A toy robot listens for claps and puffs of breath through a hole in its crown. Design the piece that leads the sound from that hole to the microphone and shuts out the noise of the motors inside.

Datum: the circuit board's upper face, on the microphone's axis. The microphone is 6 mm across and 3.5 high, and stands on the board. The crown's inner face is about 11.2 mm above the board and falls by some 9 degrees toward the front. The hole is 1.6 mm across, 0.8 mm behind the axis.

A round boss of the shell, 18.6 mm across, stands 13.2 mm behind the axis and begins 5.8 mm above the board. A coil spring, 17.4 mm across, bears on its underside and runs down through the board on the same axis. Touch neither.

The board is pushed up into the shell from below, out of sight, so the piece must stay on the microphone by itself and take up small errors in height. 60,000 a year.

The gap between board and crown varies from robot to robot, so the piece has to be soft. It is a sleeve moulded in TPE with walls of 1 to 1.8 mm.

Its foot has a bore of 5.7 mm, stretched over the 6 mm microphone; that holds it without glue. Above the microphone the bore narrows to under 4 mm. It still takes in the whole hole, whose far edge lies 1.6 mm off the axis.

The top is cut to the crown's own slope and stands 0.3 mm higher than the crown's inner face. The shell squeezes it by that much and closes the joint all round.

Outside, the sleeve steps in from 7.6 to 6 mm between 5 and 7 mm above the board. At full width it would pass the boss with only 0.1 mm; the step leaves about 0.4 at the boss's lower end and 0.9 above. Below the boss, the foot is stretched to about 8 mm and passes the spring with some 0.5 mm. The bore steps too, over a core pin, and the rubber gives enough to come off it.

CAD program (CadQuery, mm):

```python
"""Microphone boot. Rubber sleeve from the top board to the crown plate, which it follows.

The origin is the robot's, not the brief's datum: the board's upper face lies at z = 75, the microphone's axis at y = -13.2, and the front is toward -y."""

import math
import cadquery as cq

BODY_ROWS = [(3, 50, -44, 68, 2.4, 3.3, -3), (6.5, 53.3, -49, 72, 2.4, 3.55, -2.5), (10.5, 54.5, -51, 74, 2.4, 3.7, -2.3), (20, 54.9, -52.7, 73.75, 2.41, 3.7, -2.9),
             (30, 54.6, -53.4, 73.45, 2.45, 3.7, -2.85), (40, 53.6, -52.7, 73.05, 2.52, 3.7, -2.15), (50, 51.9, -50.2, 71.8, 2.6, 3.68, -0.95), (60, 49, -46, 67, 2.65, 3.5, 1),
             (70, 44, -40, 57, 2.6, 3.4, 3.8), (78, 36.5, -32, 43, 2.35, 3.3, 5.5), (83, 26.5, -23, 30, 2.1, 3, 5),
             (85.7, 15, -13.5, 16, 2, 2.6, 3), (86.7, 4, -4, 4, 2, 2, 0.5)]


def blend(rows, steps, count):
    """count rows at even steps, on smooth curves that pass through the given rows and never overshoot them."""
    rates = [[(v - u) / h for u, v in zip(a, b)] for a, b, h in zip(rows, rows[1:], steps)]
    slopes = [rates[0], *([2 * p * q / (p + q) if p * q > 0 else 0 for p, q in zip(a, b)] for a, b in zip(rates, rates[1:])), rates[-1]]
    out = []
    for i in range(count):
        s, k = i * sum(steps) / (count - 1), 0
        while k < len(steps) - 1 and s > steps[k]:
            s, k = s - steps[k], k + 1
        t, h = s / steps[k], steps[k]
        out.append([(1 + 2 * t) * (1 - t) ** 2 * a + t * (1 - t) ** 2 * h * p + t * t * (3 - 2 * t) * b + t * t * (t - 1) * h * q
                    for a, b, p, q in zip(rows[k], rows[k + 1], slopes[k], slopes[k + 1])])
    return out


def body_rows(count):
    return blend(BODY_ROWS, [math.dist(a[:3], b[:3]) ** 0.7 for a, b in zip(BODY_ROWS, BODY_ROWS[1:])], count)


def body_grid(levels=25, around=32):
    grid = []
    for z, half, front, rear, full_front, full_rear, swell in body_rows(levels):
        ring = []
        for k in range(around):
            c, s = math.cos(2 * math.pi * k / around), math.sin(2 * math.pi * k / around)
            n, depth = (full_rear, rear) if s > 0 else (full_front, -front)
            r = (abs(c) ** n + abs(s) ** n) ** (-1 / n)
            wide = half + swell * math.sin(min(2.5 * math.asin(max(s, 0)), math.pi / 2)) ** 2
            ring.append(cq.Vector(wide * r * c, depth * r * s, z))
        grid.append(ring)
    return grid


def inset_grid(grid, inset):
    """Each point moved inward along the surface's normal; the first and last sections stay flat."""
    out, n = [], len(grid[0])
    for i, ring in enumerate(grid):
        moved = []
        for k, p in enumerate(ring):
            along = ring[(k + 1) % n] - ring[k - 1]
            across = grid[min(i + 1, len(grid) - 1)][k] - grid[max(i - 1, 0)][k]
            moved.append(p - along.cross(across).normalized() * inset)
        if i in (0, len(grid) - 1):
            level = sum(p.z for p in moved) / n
            moved = [cq.Vector(p.x, p.y, level) for p in moved]
        out.append(moved)
    return out


def body(inset=0.0):
    """The egg of the body, or the room that lies inset under its skin."""
    wires = []
    for ring in inset_grid(body_grid(), inset):
        half = len(ring) // 2
        ways = [(ring[1] - ring[-1]) * 0.5, (ring[half + 1] - ring[half - 1]) * 0.5]
        wires.append(cq.Wire.assembleEdges([
            cq.Edge.makeSpline(points, tangents=way, parameters=list(range(half + 1)), scale=False)
            for points, way in ((ring[:half + 1], ways), (ring[half:] + ring[:1], ways[::-1]))]))
    return cq.Solid.makeLoft(wires)


LAP_CLEAR = 0.45
MIC_Y = -13.2
TOP_BOARD_Z = 75

result = (
    cq.Workplane("XZ", origin=(0, MIC_Y, TOP_BOARD_Z))
    .polyline([(2.84, 0), (3.9, 0), (3.8, 5), (3, 7), (2.9, 14), (1.85, 14), (1.95, 5.5), (2.2, 4), (2.84, 3.6)])
    .close()
    .revolve(360, (0, 0, 0), (0, 1, 0))
    .intersect(cq.Workplane(obj=body(-LAP_CLEAR - 0.3)))
)
```
